Conductor from one pole of a 400 V breaker down to the middle one of three busbars. y is from the board's door side, z from the foundation.

1. The breaker's terminal is 60 wide, with its underside at z = 1348, y 450 to 520, and an M12 thread at y = 500.
2. The busbar is 60 high and 8 thick, centred at z = 855. Its back is at y = 338, with an M12 bolt through its middle.
3. The next busbar up is centred at z = 1040. It belongs to another phase, and its fittings reach back to y = 360.
4. The earthed shelf under the breaker ends at y = 430.
5. Bare metal keeps at least 14 to earth and to other phases.
6. Like conductors run 100 to either side.
7. It carries 577 A, and 12.8 kA in a fault.

240 a year.

577 A sets the section: 60 x 8 copper gives 480 mm² and 1.2 A/mm², and matches the width of both joints. I bend it from flat bar and drill it. That wastes no copper, as cutting the shape from plate would.

The bar starts flat under the terminal and turns down at y = 464. There it passes 30 mm behind the shelf and about 100 mm behind the upper busbar's fittings. At z = 930, below that busbar, it turns forward, then down again to lie on the back of its own. All three bends have a 10 mm inside radius. Each end has one 13.5 mm hole for M12.

Neighbours 100 mm apart leave 40 mm of air between bars. In a fault with a 27 kA peak they push with about 1.5 N/mm, but across the 60 mm width, so the long leg sees only 7 MPa and needs no support.

CAD program (build123d, mm):

```python
"""Middle dropper."""

from math import radians, sin, tan
from build123d import *

TRACK_Z = 200
GASKET_T = 3
TANK_H = 960
TANK_Z = 205
RIM_T = 10
COVER_T = 10
COVER_Z = TANK_Z + TANK_H + RIM_T
COVER_TOP = COVER_Z + COVER_T
LV_OUT = 55
HV_OUT = 190
PAD_T = 12
STEM_HEAD = 30
LV_TOP, HV_TOP = (COVER_TOP + GASKET_T + h + STEM_HEAD for h in (LV_OUT, PAD_T + HV_OUT))
COPPER_W, COPPER_T, COPPER_R, LAP_HOLE = 60, 8, 10, 13.5
LINK_Z = TRACK_Z + LV_TOP  # top of the breaker's upper terminals
LV_BUS_Y = 330
LV_BUS_ZS = (1040, 855, 670)
BREAKER = (330, 260, 350)
BREAKER_Y = 190
STUB_L = 70
STUB_DROP = 125
STUB_Y = BREAKER_Y + BREAKER[1] + STUB_L - 20
ADD = Mode.ADD
CUT = Mode.SUBTRACT
RIGHT = (1, 0, 0)
BACK = (0, 1, 0)
UP = (0, 0, 1)
WAYS = {"x": RIGHT, "y": BACK, "z": UP}
FAR = 6000


def across(axis, at):
    """The sketch plane square to an axis. Its coordinates are y, z or x, z or x, y."""
    return {"x": Plane.YZ.offset(at), "y": Plane.XZ.offset(-at), "z": Plane.XY.offset(at)}[axis]


def outline(points, plane):
    """A closed sketch through points (u, v), or (u, v, radius) for a round corner."""
    corners = []
    for before, here, after in zip([points[-1], *points], points, [*points[1:], points[0]]):
        p = Vector(here[:2])
        if len(here) == 2 or not here[2]:
            corners.append([p])
            continue
        a, b = (Vector(before[:2]) - p).normalized(), (Vector(after[:2]) - p).normalized()
        half = radians(a.get_angle(b)) / 2
        corners.append([p + a * (here[2] / tan(half)), p + (a + b).normalized() * (here[2] / sin(half) - here[2]), p + b * (here[2] / tan(half))])
    with BuildSketch(plane) as sketch:
        with BuildLine():
            for corner, following in zip(corners, [*corners[1:], corners[0]]):
                if len(corner) == 3:
                    ThreePointArc(*corner)
                if (following[0] - corner[-1]).length > 1e-6:
                    Line(corner[-1], following[0])
        make_face()
    return sketch.sketch


def band(line, t, r):
    """The outline of a strip t thick about its middle line. Corners have the inside radius r, or their own third number."""
    points, sides = [Vector(p[:2]) for p in line], {1: [], -1: []}
    ways = [(b - a).normalized() for a, b in zip(points, points[1:])]
    for given, p, a, b in zip(line, points, [ways[0], *ways], [*ways, ways[-1]]):
        shift, turn = Vector(-a.Y - b.Y, a.X + b.X) * (t / 2 / (1 + a.dot(b))), a.cross(b).Z
        inside = given[2] if len(given) > 2 else r
        for side, found in sides.items():
            q = p + shift * side
            found.append((q.X, q.Y, 0 if abs(turn) < 1e-9 else inside if turn * side > 0 else inside + t))
    return sides[-1] + sides[1][::-1]


def prism(axis, points, start, end, mode=ADD):
    """Extrudes an outline along an axis."""
    extrude(outline(points, across(axis, min(start, end))), amount=abs(end - start), dir=WAYS[axis], mode=mode)


def folded(axis, line, t, start, end, r=None):
    """Sheet bent to a middle line. The inside radius is one thickness unless it is given."""
    prism(axis, band(line, t, r or t), start, end)


def rounds(axis, centres, d, start, end, mode=ADD):
    with BuildSketch(across(axis, min(start, end))) as sketch:
        with Locations(*centres):
            Circle(d / 2)
    extrude(sketch.sketch, amount=abs(end - start), dir=WAYS[axis], mode=mode)


def holes(axis, centres, d, start=-FAR, end=FAR):
    rounds(axis, centres, d, start, end, CUT)


def dropper_line(phase):
    """From under a breaker's lower terminal to the back of a busbar."""
    top, y, lap, z = LINK_Z - STUB_DROP - COPPER_T / 2, STUB_Y - 36, LV_BUS_Y + 1.5 * COPPER_T, LV_BUS_ZS[phase]
    return [(STUB_Y + 20, top), (y, top), (y, z + 75), (lap, z + 75), (lap, z - COPPER_W / 2)]


phase = 1

with BuildPart() as part:
    folded("x", dropper_line(phase), COPPER_T, -COPPER_W / 2, COPPER_W / 2, COPPER_R)
    holes("z", [(0, STUB_Y)], LAP_HOLE)
    holes("y", [(0, LV_BUS_ZS[phase])], LAP_HOLE)

result = part.part
```
